- Job: hold a cable tube upright and still on a robot's turning axis, inside a spinning hollow shaft.
- Datum: the lower ends of two pillars, z = 0, with the turning axis as origin. The pillars stand at x = ±52, y = 38 and have M5 threads 10 deep.
- The tube is 26.96 mm outside and 23 inside. Its foot stands at z = -8. It is put in from above, after this part is fitted, and must neither turn nor rise.
- Seven cables and hoses enter the tube from below; they cross the space from z = -20 downward.
- Above, screw heads on a spinning pulley pass at z = 2.5.
- Load: the tube, a light spool on top, and the drag of cables that wind round it.
- Indoors, clean and dry. 120 a year.

The tube needs a socket deep enough to stand straight, a stop under its foot and a way to lock it. A flat plate under the pillars gives all three, milled from 6061 aluminium.

The plate is 10 mm thick and stays below z = 0, so the pulley's screws clear it by 2.5 mm. A 27 mm seat, 8 mm deep, takes the tube with 0.04 mm of play. The 2 mm left below has a 24 mm hole: it carries the tube's wall, and stands 0.5 mm back from the 23 mm bore. That does not keep the cables off it: they come in from the side, only some 10 mm below the plate, and can lean on the hole's lower edge. Left sharp, it could cut into their jackets, so it is rounded by 1 mm.

Round the seat the plate has a 20 mm radius, which leaves 6.5 mm of wall. An M4 set screw passes through it from the front, 4 mm above the tube's foot, and stops it turning or rising. From there the outline tapers to 7 mm radii round the two 5.5 mm pillar holes.

CAD program (build123d, mm):

```python
"""Liner bracket. Hangs under the spinning pulley on two pillars. Here z = 0 is its underside; the pillars' lower ends are at z = 10."""

import math
from build123d import *

def grid(xs, ys):
    return [(x, y) for x in xs for y in ys]


def pair(size, middle=0):
    return middle - size, middle + size


PITCH = {3: 0.5, 4: 0.7, 5: 0.8, 6: 1, 8: 1.25, 10: 1.5}
TAP_DRILL = {3: 2.5, 4: 3.3, 5: 4.2, 6: 5, 8: 6.8, 10: 8.5}
CLEAR = {3: 3.4, 4: 4.5, 5: 5.5, 6: 6.6, 8: 9}
LEAD_IN = 0.5
STANDOFF = 35
DECK_Z, DECK_T = 396, 20
T_LINER, T_LINER_Z = (27, 23), (333, 433)  # outside and bore; it stands still on its bracket
LINER_POSTS, LINER_BRACKET_T, LINER_SCREW_Z = grid(pair(52), [38]), 10, 6
UP = (0, 0, 1)
FRONT = (0, -1, 0)
INTO = (Align.CENTER, Align.CENTER, Align.MAX)


def level(z):
    return Plane.XY.offset(z)


def spots(points, z=None, way=UP):
    """Places on a face that looks the given way."""
    return [Plane((*p, z) if z is not None else p, z_dir=way).location for p in points]


def drill(places, d, depth):
    with Locations(*places):
        Cylinder(d / 2, depth, align=INTO, mode=Mode.SUBTRACT)


def tap(places, size, depth, blind=True):
    drill(places, size, depth)
    if blind:
        drill(places, TAP_DRILL[size], depth + 2 * PITCH[size])


def seat(places, d, depth):
    """A bore with its lead-in."""
    drill(places, d, depth)
    with Locations(*places):
        Cone(d / 2, d / 2 + LEAD_IN, LEAD_IN, align=INTO, mode=Mode.SUBTRACT)


def pad(sketch, low, high):
    extrude(level(low) * sketch, high - low, dir=UP)


def headings(wheels):
    """A taut line runs anticlockwise round wheels (x, y, r; r < 0 bears on its back): its heading as it leaves each."""
    return [math.atan2(b[1] - a[1], b[0] - a[0]) - math.asin((b[2] - a[2]) / math.dist(a[:2], b[:2])) for a, b in zip(wheels, wheels[1:] + wheels[:1])]


def rim_point(wheel, heading, out=0):
    return wheel[0] + (wheel[2] + out) * math.sin(heading), wheel[1] - (wheel[2] + out) * math.cos(heading)


def wrap_angle(wheel, arrive, leave):
    return (leave - arrive) % math.tau - (math.tau if wheel[2] < 0 else 0)


def enclosed(wheels, out=0):
    """What that line encloses, moved outward by out."""
    ways = headings(wheels)
    with BuildSketch() as sketch:
        with BuildLine():
            for k, wheel in enumerate(wheels):
                arrive, leave = ways[k - 1], ways[k]
                ThreePointArc(*[rim_point(wheel, arrive + t * wrap_angle(wheel, arrive, leave), out) for t in (0, 0.5, 1)])
                Line(rim_point(wheel, leave, out), rim_point(wheels[(k + 1) % len(wheels)], leave, out))
        make_face()
    return sketch.sketch


LINER_BRACKET_Z = DECK_Z - DECK_T - STANDOFF - LINER_BRACKET_T

t, r = LINER_BRACKET_T, 20
with BuildPart() as part:
    pad(enclosed([(0, 0, r), *[(x, y, 7) for x, y in LINER_POSTS[::-1]]]), 0, t)
    drill(spots([(0, 0)], t), T_LINER[1] + 1, t)
    fillet(part.edges().group_by(Axis.Z)[0].sort_by_distance((0, 0, 0))[0], 1)  # the cables can lean on the hole's lower edge
    seat(spots([(0, 0)], t), T_LINER[0], LINER_BRACKET_Z + t - T_LINER_Z[0])
    drill(spots(LINER_POSTS, t), CLEAR[5], t)
    tap(spots([(0, -r)], LINER_SCREW_Z, FRONT), 4, r - T_LINER[1] / 2, blind=False)

result = part.part
```
